A powered hand exoskeleton is worn on a soft wrap in two halves, and this is the thumb's half, 5,000 a year. From the seam along the middle of the back, x to the wrist and x 0 at the knuckles (mm), the hand reaches 59 toward the thumb at x 40, where it is 51 thick, but only 20 at the wrist, x 110, where it is 35 thick. The thumb, about 40 by 20 at its root, comes out near x 26; fingers 20.6 apart bend ahead of x −2; and a plate on the back has two 4 mm screw heads at x 27 and 56, 20.6 from the seam, which a driver must reach. Two padded underlaps, each 35 wide, are sewn to this half's palm edge at x 38 and 81 for the other half's hook tabs, and a tab 11 wide, also sewn to this half, closes the strip between thumb and index finger. Clenched hands are laid in from the palm, and the wrap is washed between users.

The ball of the thumb stands 39 mm further out than the wrist and curves both ways, so a flat-cut sheet would crease there. Cloth-faced neoprene foam, 3.4 mm thick, is hot-pressed between two forms to the hand's shape instead. The cloth faces hold the stitches, and the foam can be washed.

The panel ends at the middle line on both sides. On the back this edge is sewn to the other half; on the palm it carries only the two underlaps and isn't sewn to the other half, so the hand can be laid in. A 1.5 mm slit cuts the strip between thumb hole and knuckles, so that a stiff thumb needn't be pushed through a closed ring. The hole narrows inward, so a slit that ended at x 20.9 would open into it on the outer face only: on the inner face its middle would stop about 2 mm short. The slit therefore runs 5 mm further, to x 25.4, and opens into the hole through the whole thickness.

A slit 1.2 mm wide between the two fingers on this side, and half of one at the seam, run back to x −2 and end round, which makes a flap over each knuckle that a straightening finger can bend aside. With these alone, the index finger's flap would run on down the side of the hand toward the thumb, which would brace it. So a third 1.2 mm slit frees it there, about 20 mm round the hand from the first, from the front edge back to x −2. It is cut in from the side, because the wall stands steep there. The flap's curve round the hand stiffens it by about half, so it bends aside at about 0.45 N, where a flat one needs 0.3 N. Two 5.4 mm holes let the driver reach the screws.

CAD program (CadQuery, mm):

```python
"""Thumb side wrap. x as in the brief, y 0 on the seam with the thumb toward -y; the palm is up, and z 0 lies 32 below the back of the wrap at the knuckles."""

import math
import cadquery as cq

HAND = cq.Location((0, 0, 15.4), (0, 1, 0), -28.5)
FINGER_PITCH = 20.6
SEAM_TILT = 2.2
SEAM = cq.Location((17, 0, -2.1), (0, 1, 0), SEAM_TILT)
BASE_FORM = dict(depth=15.1, side=11, front=4, rear=4.5, power=3.9)  # the drives' housing on the back of the hand; SEAM is its seam, not the wrap's, and only its depth counts here
UNDERSIDE = SEAM * cq.Location((-17, 0, BASE_FORM["depth"] / math.cos(math.radians(SEAM_TILT))))
BACK_SCREWS = [(x, s * FINGER_PITCH) for x in (37, 69) for s in (1, -1)]
BACK_WELL = 4.6
WRAP_T = 3.4
WRAP_GAP = 1.5
WEB_SLIT = cq.Location((10, 0, 80), (0, 1, 0), 25)
FLAP_ROOT_X, FLAP_SLIT = -2, 1.2  # one flap a knuckle, 30 long: slit on both sides, it gives way to a straight finger at about 0.3 N; the index finger's, curved round the side, at about 0.45
INDEX_SLIT = cq.Location((FLAP_ROOT_X, 0, 43), (0, 1, 0), 22)  # it rises toward the fingertip as the back of the wrap does, and so stays about 20 round the hand from the next slit
WRAP = [(-40, 58, 96, -35, 76, 34, 76, 3.4), (-30, 47, 98, -37, 72, 37, 70, 3.4), (-20, 37.5, 100, -39, 71, 40, 66, 3.4), (-10, 32.3, 102, -41, 72, 42, 64, 3.4),
        (0, 32.4, 103, -42, 77, 42, 64, 3.3), (10, 36.8, 104, -45, 82, 42, 66, 3.3), (20, 41.8, 105.5, -53, 86, 42, 69, 3.1),
        (30, 46.7, 107.5, -60, 89, 42, 72, 2.9), (40, 51.6, 109, -62, 92, 42, 74, 2.7), (50, 56.6, 109.5, -55.5, 94, 42, 75, 2.8),
        (60, 61.5, 107.5, -39.3, 95, 43, 75, 3.1), (70, 65.6, 105.6, -23.8, 90, 44, 75, 3), (80, 65.3, 104.8, -20.5, 86, 45, 75, 2.8),
        (90, 62, 104, -21, 84, 45, 74, 2.5), (100, 59.5, 103, -22.5, 83, 44.5, 73, 2.3), (110, 59.5, 101.5, -23.5, 83, 44, 72, 2.3)]
KNUCKLE_EDGES = {-1: [(-27, 34), (-26.5, 46), (-12, 62), (1.5, 76), (10.5, 89), (16, 100), (18.5, 111)],
                 1: [(-27, 34), (-26.5, 46), (-8, 60), (10, 74), (19.5, 89), (21.5, 101), (21, 111)]}
CUFF_EDGE = [(103, 54), (105, 78), (104, 94), (97, 110)]
HEM_PITCH, HEM_DEPTH = 2.4, 0.4  # the overlock stitches draw the cuff's edge in
THUMB_HOLE = [(25, -34, 104), (26, -46, 101), (28, -56, 93), (32, -60, 83), (35, -57, 72), (30, -54, 66), (24, -53, 72), (16, -49, 81), (18, -46, 94), (22, -38, 102)]
THUMB_ROOT = cq.Plane(origin=(32, -18, 80), normal=(-0.3, -0.9, 0.35))  # the hole's edge is cut toward this point


def wrap_body(side, wall=0.0):
    """One side of the hand (-1 the thumb's), which reaches a little past the seam at y = 0; with a wall, the room inside."""
    rows = [(r[0], r[1], r[2], *(r[3:5] if side < 0 else r[5:7]), r[7]) for r in WRAP]

    def rim(row):
        x, back, palm, wide, level, full = row
        points = []
        for k in range(15):
            t = math.pi * (k / 14 - 0.5)
            out, up = max(math.cos(t), 0), math.sin(t)
            power = full if up < 0 else 2.5 if side < 0 else 2
            size = (out ** power + abs(up) ** power) ** (-1 / power)
            points.append(cq.Vector(x, wide * out * size, level + up * size * (palm - level if up > 0 else level - back)))
        return points

    grid, sections = [rim(r) for r in rows], []
    for i, points in enumerate(grid):
        before, after, moved = grid[max(i - 1, 0)], grid[min(i + 1, len(grid) - 1)], []
        for k, p in enumerate(points):
            along = points[k + 1] - points[k - 1] if 0 < k < 14 else cq.Vector(0, side if k == 0 else -side, 0)
            onward = after[k] - before[k] if 0 < i < len(grid) - 1 else cq.Vector(1, 0, 0)
            moved.append(p + onward.cross(along).normalized() * (side * wall))
        past = cq.Vector(0, -side * (2 + wall), 0)
        ways = [cq.Vector(0, side, 0) * (moved[1] - moved[0]).Length, cq.Vector(0, -side, 0) * (moved[-1] - moved[-2]).Length]
        curve = cq.Edge.makeSpline(moved, tangents=ways, parameters=list(range(15)), scale=False)
        corners = [moved[-1], moved[-1] + past, moved[0] + past, moved[0]]
        sections.append(cq.Wire.assembleEdges([curve, *[cq.Edge.makeLine(a, b) for a, b in zip(corners, corners[1:])]]))
    return cq.Solid.makeLoft(sections)


def wrap_outline(side):
    """What is left of one side between knuckles and cuff; the thumb comes through side -1."""
    knuckles, cuff = KNUCKLE_EDGES[side], cq.Edge.makeSpline([cq.Vector(*p) for p in CUFF_EDGE])
    steps = 2 * round(cuff.Length() / HEM_PITCH)
    hem = []
    for k in range(steps + 1):
        p = cuff.positionAt(k / steps)
        hem.append((p.x - HEM_DEPTH * (1 - k % 2), p.y))
    outline = (
        cq.Workplane("XZ")
        .moveTo(*knuckles[0])
        .spline(knuckles[1:], includeCurrent=True)
        .lineTo(knuckles[-1][0], 125)
        .lineTo(hem[-1][0], 125)
        .lineTo(*hem[-1])
    )
    for k in range(steps, 0, -2):
        outline = outline.threePointArc(hem[k - 1], hem[k - 2])
    return outline.lineTo(hem[0][0], 20).lineTo(knuckles[0][0], 20).close().extrude(-80 * side)


def thumb_hole():
    rays = [THUMB_ROOT.toLocalCoords(cq.Vector(*p)) for p in THUMB_HOLE]
    rims = []
    for far in (10, 50):
        points = [THUMB_ROOT.toWorldCoords((ray * (far / ray.z)).toTuple()) for ray in rays]
        rims.append(cq.Wire.assembleEdges([cq.Edge.makeSpline(points, periodic=True)]))
    return cq.Workplane(obj=cq.Solid.makeLoft(rims, True))


def web_slit():
    """The strip between thumb and index finger opens here, into the thumb hole on both faces."""
    return cq.Workplane(cq.Plane(WEB_SLIT)).center(2.5, -50).box(29, 60, WRAP_GAP)


def screw_holes():
    """Over the back plate's screws"""
    return cq.Workplane(cq.Plane(HAND * UNDERSIDE)).pushPoints(BACK_SCREWS).circle((BACK_WELL + 0.8) / 2).extrude(10)


def knuckle_slits():
    """Between the fingers, from the lip to the root of the flaps, where they end round."""
    return (
        cq.Workplane("XY", origin=(0, 0, 20))
        .pushPoints([(FLAP_ROOT_X - 20, k * FINGER_PITCH) for k in (-1, 0, 1)])
        .slot2D(40, FLAP_SLIT)
        .extrude(40)
    )


def index_slit():
    """Frees the index finger's flap toward the thumb; cut in from the side, where the wall stands steep."""
    slit = cq.Workplane("XZ", origin=(0, -20, 0)).center(-20, 0).slot2D(40, FLAP_SLIT).extrude(60)
    return cq.Workplane(obj=slit.val().moved(INDEX_SLIT))


def wrap_panel(side, *trims):
    panel = cq.Workplane(obj=wrap_body(side)).intersect(wrap_outline(side)).cut(cq.Workplane(obj=wrap_body(side, WRAP_T)))
    for tool in (*trims, screw_holes(), knuckle_slits()):
        panel = panel.cut(tool)
    return panel


result = wrap_panel(-1, thumb_hole(), web_slit(), index_slit())
```
